In a steriliser's lid, low steam pressure has to lift a small locking pin without letting steam past it. This part is the moving seal. Heights are from the boss's flat underside.
- The pin is 16 mm across and its underside rests at 0.6. It rises 4.5 mm.
- It moves in a 24 mm bore, which widens to 33 mm for the first 1.6 mm.
- A flat plate closes the bore at height 0, with a 12 mm steam port under the pin.
- The pin must be fully up well before 0.05 MPa, against a spring of 3 to 5 N, so friction has to be small.
- Steam up to 0.24 MPa and 134 °C, six cycles a day.
- Quantity: 1,500 a year.

A sliding ring seal would drag on the pin, and there are only a few newtons to spare. A rolling diaphragm has no rubbing lip, so I mould a thin cup with a fold round it, in silicone for the 134 °C steam.

The skin is 0.6 mm and fills the space under the pin. The fold lies in the 4 mm gap between pin and bore. At 0.24 MPa the skin there sees about 0.24 × 2 / 0.6 = 0.8 MPa, which is low for silicone. As the pin rises 4.5 mm, the fold climbs half as far, 2.25 mm. The skin runs straight up the pin to height 4 before it folds over, so it can roll without being stretched lengthwise.

The outer edge is a flat hem, 32 mm across and 2 mm thick, in the 1.6 mm recess. The plate squeezes it by 0.4 mm, or 20%, which displaces about 158 mm³ of rubber. The 33 mm recess has room for 82 mm³ round the hem's edge; the rest bulges inward by up to 0.7 mm, into the 2.8 mm mouth of the fold, which stays open. Compression moulding suits the shape, which opens in two halves.

CAD program (FreeCAD, mm):

```python
"""Lock diaphragm, drawn in place in the lid: the boss's flat underside, height 0 in the brief, is at z = 58."""

import FreeCAD as App
import Part
from FreeCAD import Vector

SPIGOT_LOW = 58
LOCK_BORE = 24
PISTON_D = 16
SKIN = 0.6
ROLL_H = 4
HEM_D = 32
HEM_T = 2
HEM_SEAT = 1.6
PISTON_LOW, HEM_LOW = SPIGOT_LOW + SKIN, SPIGOT_LOW + HEM_SEAT - HEM_T


def diaphragm_face(floor, inner, outer, hem):
    """All that lies under one face of the diaphragm."""
    roll = SPIGOT_LOW + ROLL_H
    points = [Vector(outer, 0, roll), Vector(outer, 0, hem)]
    if hem > HEM_LOW:
        points += [Vector(HEM_D / 2, 0, hem), Vector(HEM_D / 2, 0, HEM_LOW)]
    points += [Vector(0, 0, HEM_LOW), Vector(0, 0, floor), Vector(inner, 0, floor), Vector(inner, 0, roll)]
    top = Vector((inner + outer) / 2, 0, roll + (outer - inner) / 2)
    arc = Part.Arc(points[-1], top, points[0]).toShape()
    profile = Part.Face(Part.Wire(Part.makePolygon(points).Edges + [arc]))
    return profile.revolve(Vector(0, 0, 0), Vector(0, 0, 1), 360)


def diaphragm_outside():
    return diaphragm_face(PISTON_LOW, PISTON_D / 2, LOCK_BORE / 2, HEM_LOW + HEM_T)


result = diaphragm_outside().cut(diaphragm_face(SPIGOT_LOW, PISTON_D / 2 + SKIN, LOCK_BORE / 2 - SKIN, HEM_LOW))
Part.show(result)
```
